Each nozzle of a crop sprayer hangs upright from a boom that rises at 18 degrees, and this body brings it liquid from an 8 mm hose above. Its fixing is an M4 screw into the end of a clip's ear, 9 mm wide along the boom and square to it, 19 mm beside the nozzle's axis, on the side to which the boom falls; on half of the nozzles the ear lies against one face of the body, on half against the other. From below it takes a strainer 9.4 mm across that reaches 27 mm in, sealed by a gasket of 16 by 10 mm on the body's lower end. A quarter-turn cap of 18.3 mm bore grips two lugs, 23.4 mm over both, 6 mm wide and 5 mm high, whose tops lie 11.3 mm above that end. Pressure reaches 4.5 bar with farm chemicals; 1,200 a year.

With a barb, two lugs and a stepped bore, this body is best moulded, and 1,200 a year pay for the tool. Acetal resists the chemicals and slides well under the cap. The mould parts along the lying body, and a slide forms each of the two bores.

The barrel is 18 mm outside with a 12 mm bore, so 4.5 bar gives only 0.45 × (9² + 6²) / (9² − 6²) = 1.2 MPa in its wall, at the bore. Its end face carries the gasket. The bore narrows a little upward, to free the slide, and runs on through a 6.5 mm barb for the hose.

A flat lug of 4.5 mm thickness holds the screw. One screw alone would let the nozzle turn, so two ribs 9.2 mm apart stand astride the ear. They are tilted 18 degrees to follow the boom, which keeps the nozzle upright. The ribs stand on both faces, so one moulding serves both sides.

CAD program (CadQuery, mm):

```python
"""Nozzle body. z runs up the nozzle's axis from the height of the screw; the lower end lies at z = -46."""

import cadquery as cq

CLEAR = {3: 3.4, 4: 4.5, 5: 5.5, 8: 9}
LEAD_IN = 0.5
GASKET_SET = 1.6
BOOM_RISE = 18
CLIP_W = 9
BARREL_D, BARREL_Z, BARREL_BORE, BARB_D, BARB_TOP, BARB_BORE = 18, (-46, 8), 12, 6.5, 26, 3.5
NOZZLE_LUG, NOZZLE_REACH, NOZZLE_RIB = (4.5, 16), 19, (2, 8, 2.5)  # two ribs astride the clip's ear keep the nozzle upright
TIP_FLANGE = (15, 2)
NUT_FLOOR = 2.5
BAYONET = (23.4, 6, 5)
BAYONET_Z = 20
STRAINER_Z = BARREL_Z[0] - GASKET_SET - 1  # a gasket lies on each side of the strainer's flange
NUT_Z = STRAINER_Z - GASKET_SET - TIP_FLANGE[1] - NUT_FLOOR


def revolved(outside):
    """A solid turned piece, from its outside outline (radius, z), with z rising."""
    points = [(0, outside[0][1]), *outside, (0, outside[-1][1])]
    return cq.Workplane("XZ").polyline(points).close().revolve(360, (0, 0, 0), (0, 1, 0))


BARREL_ROOM = [(BARREL_BORE / 2, BARREL_Z[0]), (BARREL_BORE / 2 - 0.45, BARREL_Z[1] - 6), (BARB_BORE / 2 - 0.2, BARREL_Z[1] - 2), (BARB_BORE / 2, BARB_TOP)]

(low, high), r, barb = BARREL_Z, BARREL_D / 2, BARB_D / 2

lug_length = NOZZLE_REACH + NOZZLE_LUG[1] / 2
lug = (
    cq.Workplane("XZ")
    .center(lug_length / 2, 0)
    .rect(lug_length, NOZZLE_LUG[1])
    .extrude(NOZZLE_LUG[0] / 2, both=True)
    .edges("|Y")
    .fillet(4)
    .faces("<Y")
    .workplane(origin=(NOZZLE_REACH, 0, 0))
    .hole(CLEAR[4])
)
ribs = (
    cq.Workplane("XZ", origin=(NOZZLE_REACH, 0, 0))
    .transformed(rotate=(0, 0, -BOOM_RISE))
    .rarray(CLIP_W + 0.2 + NOZZLE_RIB[0], 1, 2, 1)
    .rect(*NOZZLE_RIB[:2])
    .extrude(NOZZLE_LUG[0] / 2 + NOZZLE_RIB[2], both=True)
)
bayonet = (
    cq.Workplane("XY")
    .workplane(offset=NUT_Z + BAYONET_Z - BAYONET[2])
    .box(*BAYONET, centered=(True, True, False))
)
barrel = revolved([(r - LEAD_IN, low), (r, low + 1), (r, high - 3), (barb, high + 1), (barb, BARB_TOP - 7), (barb + 0.5, BARB_TOP - 6.8), (barb - 0.3, BARB_TOP)])

result = barrel.union(lug).union(ribs).union(bayonet).cut(revolved(BARREL_ROOM))
```
